A gripper hands bottles to people and senses their hands. Design its finger; ten are needed a year.

x runs across the finger from its middle, y back from the circuit board's seat, z up from the top of the jaw's post.
- Post: 8 mm wide at x = 20, from y = -24.15 to 2.85, with M4 threads at y = -18.65 and -9.65. Washers are 8 mm across.
- A cover lies at z = -5.
- Board: 72 x 96 mm, middle at z = 68, four 2.9 mm tapping screws at 62 x 86 mm, parts on its rear. Its soft pad ends at y = -5.65.
- The bottle presses at z = 89 with up to 100 N.
- Closed, the pads meet. The opposite finger is this same piece, turned half round.
- Six copper foils need flat areas on back and tip, each with a wire to the board.
- A cable enters from the side and must be tied.

A hollow shell with angled faces, a foot, a pocket and inner bosses would need a costly mould. Ten a year are printed in PA12 powder, which needs no supports inside.

The shell is 86 mm wide and 26 mm deep with 3 mm walls. Three flat faces on the back and three on the tapered tip carry the foils. Each has a 4 mm hole for its wire. The front has a window for the board's parts and four bosses for its screws.

A tongue 24 mm wide reaches forward over the post, and a groove 8.2 mm wide stops it turning. The grip bends it with 100 N x 89 mm = 8.9 N m. Beside the screw slot two walls of 7.7 x 15 mm remain, 577 mm³ together, so about 15 MPa.

Beside the tongue is a pocket for the opposite one, with 0.5 mm of play. Without it the feet would collide before the pads met. A small bar inside holds the cable's tie.

CAD program (CadQuery, mm):

```python
"""Finger. Here the board's seat lies at y = 44.65 and the top of the jaw's post at z = 216; x and all directions are the brief's."""

import cadquery as cq

BOARD_T = 1.6
RAIL_X = 20  # miniature profile rail 12
JAW_STROKE = 45
JAW_POST_W, JAW_POST_Y0, JAW_POST_Y1, JAW_POST_TOP, JAW_POST_SCREW_YS = 8, 4, 31, 216, (9.5, 18.5)  # carries the finger
TONGUE_W, TONGUE_SEAT, TONGUE_TOP, TONGUE_PLAY = 24, 223, 228, 0.5  # the finger's foot on that post
FINGER_Z, FINGER_H, FINGER_BACK_H, FINGER_EDGE, FINGER_T, FINGER_WALL = 213, 86, 46, 9, 26, 3
FINGER_FOOT, FINGER_CUFF, FINGER_KNUCKLE, FINGER_TIP, TIP_SCALE = 9, 232, 335, 360, 0.5
FINGER_BOARD, FINGER_BOARD_Z, FINGER_BOARD_SCREWS, FINGER_TIE = (72, 96), 284, (62, 86), (19, 59, 236)
PAD = (52, 90, 3)
FOIL_T = 0.05
SKIN_T = 1
BOTTLE_D = 78
SCREW_WASHER = {3: ("Large", "ISO7093", (3.2, 9, 0.8)), 4: ("Small", "ISO7092", (4.3, 8, 0.5))}
CLEAR = {2: 2.4, 2.5: 2.9, 3: 3.4, 4: 4.5, 5: 5.5, 6: 6.6, 8: 9}
JAW_OPEN = JAW_STROKE - BOTTLE_D / 2
JAW_Y = JAW_STROKE / 2 - JAW_OPEN
FINGER_Y = BOTTLE_D / 2 + SKIN_T + FOIL_T + PAD[2] + BOARD_T
FINGER_SCREWS = [cq.Vector(RAIL_X, JAW_Y + y, TONGUE_SEAT) for y in JAW_POST_SCREW_YS]
X, Y, Z = cq.Vector(1, 0, 0), cq.Vector(0, 1, 0), cq.Vector(0, 0, 1)


def corners(length, width, z=0):
    return [cq.Vector(i * length / 2, j * width / 2, z) for i, j in ((1, 1), (-1, 1), (-1, -1), (1, -1))]


def drill(part, mouths, along, d, depth):
    """Cuts a pattern of holes in the part."""
    for mouth in mouths:
        part = part.cut(cq.Workplane(obj=cq.Solid.makeCylinder(d / 2, depth, mouth, along)))
    return part


def block(x0, x1, y0, y1, z0, z1):
    return cq.Workplane("XY").box(x1 - x0, y1 - y0, z1 - z0, centered=False).translate((x0, y0, z0))


def finger_corners(z, scale=1):
    half = [(FINGER_H / 2, 0), (FINGER_H / 2, FINGER_EDGE), (FINGER_BACK_H / 2, FINGER_T)]
    return [cq.Vector(x * scale, FINGER_Y + y * scale, z) for x, y in half + [(-x, y) for x, y in half[::-1]]]


def finger_section(z, scale=1, grow=0):
    section = cq.Wire.makePolygon(finger_corners(z, scale), close=True)
    return section.offset2D(grow, "intersection")[0] if grow else section


def finger_prism(section, height):
    return cq.Workplane("XY").add(section).toPending().extrude(height)


def finger_loft(*sections):
    return cq.Workplane(obj=cq.Solid.makeLoft(list(sections), True))


def facet(k, tip):
    """The centre and outward normal of one of the three faces of a finger's back or tip."""
    near, far = (finger_corners(FINGER_KNUCKLE), finger_corners(FINGER_TIP, TIP_SCALE)) if tip else (finger_corners(FINGER_CUFF), finger_corners(FINGER_KNUCKLE))
    points = [near[k], near[k + 1], far[k + 1], far[k]]
    return sum(points, cq.Vector()) * 0.25, (points[1] - points[0]).cross(points[3] - points[0])


ELECTRODES = [("Side electrode", 1, False), ("Back electrode", 2, False), ("Side electrode", 3, False),
              ("Upper tip electrode", 1, True), ("Middle tip electrode", 2, True), ("Lower tip electrode", 3, True)]

screws = [cq.Vector(p.x, FINGER_Y, FINGER_BOARD_Z + p.y) for p in corners(*FINGER_BOARD_SCREWS)]
finger = finger_prism(finger_section(FINGER_Z, grow=2), FINGER_CUFF - FINGER_Z).edges().fillet(1.8)
finger = finger.union(finger_prism(finger_section(FINGER_CUFF), FINGER_KNUCKLE - FINGER_CUFF))
finger = finger.union(finger_loft(finger_section(FINGER_KNUCKLE), finger_section(FINGER_TIP, TIP_SCALE)))
finger = finger.cut(finger_prism(finger_section(FINGER_Z + FINGER_FOOT, grow=-FINGER_WALL), FINGER_KNUCKLE - FINGER_Z - FINGER_FOOT))
finger = finger.cut(finger_loft(finger_section(FINGER_KNUCKLE, grow=-FINGER_WALL), finger_section(FINGER_TIP - 5, 0.6, -FINGER_WALL)))

x0, x1, tip, groove = RAIL_X - TONGUE_W / 2, RAIL_X + TONGUE_W / 2, JAW_Y + JAW_POST_Y0, JAW_POST_W / 2 + 0.1
finger = finger.union(block(x0, x1, tip, FINGER_Y + FINGER_WALL, FINGER_Z, TONGUE_TOP))  # tongue
finger = finger.cut(block(RAIL_X - groove, RAIL_X + groove, tip, JAW_Y + JAW_POST_Y1, FINGER_Z, JAW_POST_TOP))  # groove for the jaw's post
slot_w = SCREW_WASHER[4][2][1] + 0.6
finger = finger.cut(
    cq.Workplane("XY", origin=(RAIL_X, JAW_Y + sum(JAW_POST_SCREW_YS) / 2, TONGUE_SEAT))
    .slot2D(JAW_POST_SCREW_YS[1] - JAW_POST_SCREW_YS[0] + slot_w, slot_w, 90)
    .extrude(TONGUE_TOP - TONGUE_SEAT)
)

# pocket for the other finger's tongue
more = TONGUE_PLAY + 1.5
finger = finger.union(block(-x1 - more, more - x0, FINGER_Y, BOTTLE_D - tip + more, FINGER_Z, TONGUE_TOP + more))
more = TONGUE_PLAY
finger = finger.cut(block(-x1 - more, more - x0, 0, BOTTLE_D - tip + more, FINGER_Z, TONGUE_TOP + more))

w, l = FINGER_BOARD_SCREWS[0] / 2 - 5, FINGER_BOARD[1] / 2 - 3
finger = finger.cut(block(-w, w, FINGER_Y, FINGER_Y + FINGER_WALL, FINGER_BOARD_Z - l, FINGER_BOARD_Z + l))  # window for the board's parts
finger = finger.union(
    cq.Workplane("XZ", origin=(0, FINGER_Y, FINGER_BOARD_Z))
    .rarray(*FINGER_BOARD_SCREWS, 2, 2)
    .circle(3.5)
    .extrude(-10)
)
finger = finger.union(
    cq.Workplane("YZ", origin=(0, FINGER_TIE[1], FINGER_TIE[2] - 2.8))
    .circle(1.5)
    .extrude(0.82 * FINGER_H / 2, both=True)
)  # bar to which the cable is tied

finger = drill(finger, screws, Y, 2.3, 9)
finger = drill(finger, FINGER_SCREWS, -Z, CLEAR[4], TONGUE_SEAT - JAW_POST_TOP)
finger = drill(finger, [cq.Vector(FINGER_H / 2 + 3, FINGER_Y + 6.5, FINGER_CUFF - 6.5)], -X, 5.5, 12)
for _, *face in ELECTRODES:
    centre, normal = facet(*face)
    finger = drill(finger, [centre], -normal, 4, FINGER_WALL + 0.5)

result = finger
```
